- Fixed guide for a sliding steel rod in a window sash groove. It also holds the rod at mid-travel until the drive is fitted.
- Datum: distances from the sash corner, depths from the sash face.
- Rod: 11.6 mm wide, 5.3 to 8.3 mm deep, moving 19 mm each way. At mid-travel its 5.6 mm slot runs from 65.2 to 130.8 mm. One slot edge has a 0.5 mm deep notch at 101.8 mm, with 55 degree flanks.
- Above the rod, a channel with a 6 mm mouth ends at 98 mm; its back fills 2 to 3 mm depth. Cover plates end at 2 mm.
- Other moving parts come to 83.5 mm on one side, above the rod, and to 115.5 mm on the other.
- Groove: 12 mm wide and 12 mm deep.
- A 3 mm rivet at 87 mm holds it; 3.9 mm screws pass at 94 and 106 mm.
- Release force: about 10 N at most.
- 1,000,000 a year, running on plated steel.

Sliding on steel and a built-in spring both point to moulded acetal. A plate 2.6 mm thick carries the rod's inner face, with 0.3 mm of play. A web 5.3 mm wide rises through the rod's slot and guides it with 0.15 mm a side. The web starts at 84.5 mm, 1 mm clear of the moving part above the rod and 0.3 mm clear of the slot's end at full travel, and is stepped over the channel's back.

Both screws pass through the web, and the space between them holds a finger 0.8 mm thick. Its nib rests in the rod's notch, 5.3 mm from the root. Out of the notch, with the rod centred, it bends 0.35 mm, a strain of 1.5 x 0.8 x 0.35 / 5.3² = 1.5%. It may take some set if left there, and the release force needs a test.

A window in the plate under the finger lets the mould open without an undercut, and the finger's slot is rounded at the root. The rivet's end sits in a 5 mm counterbore, 1.6 mm deep.

The model, in CadQuery:

```python
"""Guide clip."""

import math

import cadquery as cq

DRAFT = 1  # degrees, on cast and moulded walls
RUN = 0.15  # running play, a side
SLIDE_PLAY = 0.1  # between the rod and the channel's curled lips
RIVET_PLAY = 0.1  # of a hole over its rivet before that is set
LEG = 100
PLATE_T = 2
SCREW_FROM_END = 6
SCREW_X = LEG - SCREW_FROM_END
NEXT_SCREW_X = LEG + SCREW_FROM_END  # holds the neighbouring faceplate
CHANNEL_T = 1
FOLD_R = 0.6  # inside the channel's curled lips
CHANNEL_END = 98
CHANNEL_H = 2 * (CHANNEL_T + FOLD_R)
RIVET_X = 87
RIVET_D = 3
RIVET_HOLE = RIVET_D + RIVET_PLAY
ROD_T = 3
ROD_TOP = PLATE_T + CHANNEL_H + SLIDE_PLAY
ROD_BOTTOM = ROD_TOP + ROD_T
CLIP_X = (83, 113.5)
CLIP_W = 11.6
CLIP_T = 2.6
CLIP_CORNER_R = 0.6
CLIP_NOSE_L = 2
CLIP_NOSE_W = 9
WEB_X = (84.5, 111.5)
WEB_W = 5.3
SCALLOP_X = (89.5, 105)
SCALLOP_R = 5
SCALLOP_H = 1
SLIT_X = 99
SLIT_W = 1.6
SLIT_H = 2
SLIT_FLANK = 84  # degrees
NOTCH_W = 2
CLIP_SCREW_D = 4
CLIP_SINK_D = 5
CLIP_SINK = 1.6
CLIP_TOP = ROD_BOTTOM + 2 * RUN
CLIP_BOTTOM = CLIP_TOP + CLIP_T
FINGER_X = (96.5, 102.6)  # root and tip
FINGER_T = 0.8
FINGER_GAP = 1
FINGER_ROOT_R = 0.4
NIB_W = 1.6
NIB_H = 0.5  # over the web
NIB_FLANK = 55  # degrees
NIB_X = FINGER_X[1] - NIB_W / 2
FINGER_Y = WEB_W / 2 - FINGER_T


def plate(length, width):
    """A drafted plate with rounded corners, from the clip's rear end."""
    outline = cq.Sketch().rect(length, width).vertices().fillet(CLIP_CORNER_R)
    return (
        cq.Workplane("XY", origin=(CLIP_X[0] + length / 2, 0, -CLIP_TOP))
        .placeSketch(outline)
        .extrude(-CLIP_T, taper=DRAFT)
    )


def finger_gap(grow):
    """The outline of the gap that frees the finger, grown by the draft."""
    x0, x1, x2 = FINGER_X[0] - grow, FINGER_X[1] - grow, FINGER_X[1] + FINGER_GAP + grow
    y0, y1 = FINGER_Y - FINGER_GAP - grow, FINGER_Y + grow
    y2 = FINGER_Y - FINGER_GAP + WEB_W + grow
    return (
        cq.Sketch()
        .polygon([(x0, y0), (x2, y0), (x2, y2), (x1, y2), (x1, y1), (x0, y1), (x0, y0)])
        .vertices("<X")
        .fillet(FINGER_ROOT_R + grow)
    )


length = CLIP_X[1] - CLIP_X[0]

# plate that carries the rod
clip = plate(length - CLIP_NOSE_L, CLIP_W).union(plate(length, CLIP_NOSE_W))

# web through the rod's slot
web = (
    cq.Workplane("XY", origin=(sum(WEB_X) / 2, 0, -CLIP_TOP))
    .slot2D(WEB_X[1] - WEB_X[0], WEB_W)
    .extrude(CLIP_TOP - PLATE_T, taper=DRAFT / 2)
)
clip = clip.union(web)

# step for the channel's back
step = (
    cq.Workplane("XZ")
    .moveTo(CHANNEL_END + RUN - length, -PLATE_T - CHANNEL_T)
    .rect(length, CHANNEL_T, centered=False)
    .extrude(CLIP_W, both=True)
)
notch = (
    cq.Workplane("XZ")
    .pushPoints([(NEXT_SCREW_X, -PLATE_T)])
    .polygon(4, NOTCH_W)
    .extrude(CLIP_W, both=True)
)
scallops = (
    cq.Workplane("XZ")
    .pushPoints([(x, SCALLOP_H - SCALLOP_R - CLIP_BOTTOM) for x in SCALLOP_X])
    .circle(SCALLOP_R)
    .extrude(CLIP_W, both=True)
)
slit_top = SLIT_W / 2 - SLIT_H / math.tan(math.radians(SLIT_FLANK))
slit = (
    cq.Workplane("XZ")
    .polyline(
        [
            (SLIT_X - SLIT_W / 2, -CLIP_BOTTOM),
            (SLIT_X + SLIT_W / 2, -CLIP_BOTTOM),
            (SLIT_X + slit_top, SLIT_H - CLIP_BOTTOM),
            (SLIT_X - slit_top, SLIT_H - CLIP_BOTTOM),
        ]
    )
    .close()
    .extrude(CLIP_W, both=True)
)
clip = clip.cut(step).cut(notch).cut(scallops).cut(slit)

# window under the finger
reach = FINGER_X[1] - FINGER_X[0] + FINGER_GAP
window_w = FINGER_GAP + FINGER_T + NIB_H + RUN
window_draft = CLIP_T * math.tan(math.radians(DRAFT))
window = (
    cq.Workplane(
        "XY",
        origin=(FINGER_X[0] + reach / 2, FINGER_Y - FINGER_GAP + window_w / 2, -CLIP_BOTTOM),
    )
    .rect(reach + 2 * window_draft, window_w + 2 * window_draft)
    .workplane(offset=CLIP_T)
    .rect(reach, window_w)
    .loft(ruled=True)
)
clip = clip.cut(window)

# frees the finger
gap_draft = CLIP_TOP * math.tan(math.radians(DRAFT / 2))
gap = (
    cq.Workplane("XY", origin=(0, 0, -CLIP_TOP))
    .placeSketch(
        finger_gap(0),
        finger_gap(gap_draft).moved(cq.Location(cq.Vector(0, 0, CLIP_TOP))),
    )
    .loft(ruled=True)
)
clip = clip.cut(gap)

# nib on the finger
nib_top = NIB_W / 2 - NIB_H / math.tan(math.radians(NIB_FLANK))
nib = (
    cq.Workplane("XY", origin=(NIB_X, WEB_W / 2, -CLIP_TOP))
    .polyline(
        [
            (-NIB_W / 2, -FINGER_T / 2),
            (NIB_W / 2, -FINGER_T / 2),
            (NIB_W / 2, 0),
            (nib_top, NIB_H),
            (-nib_top, NIB_H),
            (-NIB_W / 2, 0),
        ]
    )
    .close()
    .extrude(CLIP_TOP - ROD_TOP, taper=DRAFT / 2)
)
clip = clip.union(nib)

# screw holes, and the rivet's hole that is sunk from the inner side
inner_side = cq.Plane(origin=(0, 0, -CLIP_BOTTOM), xDir=(1, 0, 0), normal=(0, 0, -1))
result = (
    clip.copyWorkplane(cq.Workplane("XY"))
    .pushPoints([(SCREW_X, 0), (NEXT_SCREW_X, 0)])
    .hole(CLIP_SCREW_D)
    .copyWorkplane(cq.Workplane(inner_side))
    .pushPoints([(RIVET_X, 0)])
    .cboreHole(RIVET_HOLE, CLIP_SINK_D, CLIP_SINK)
)
```
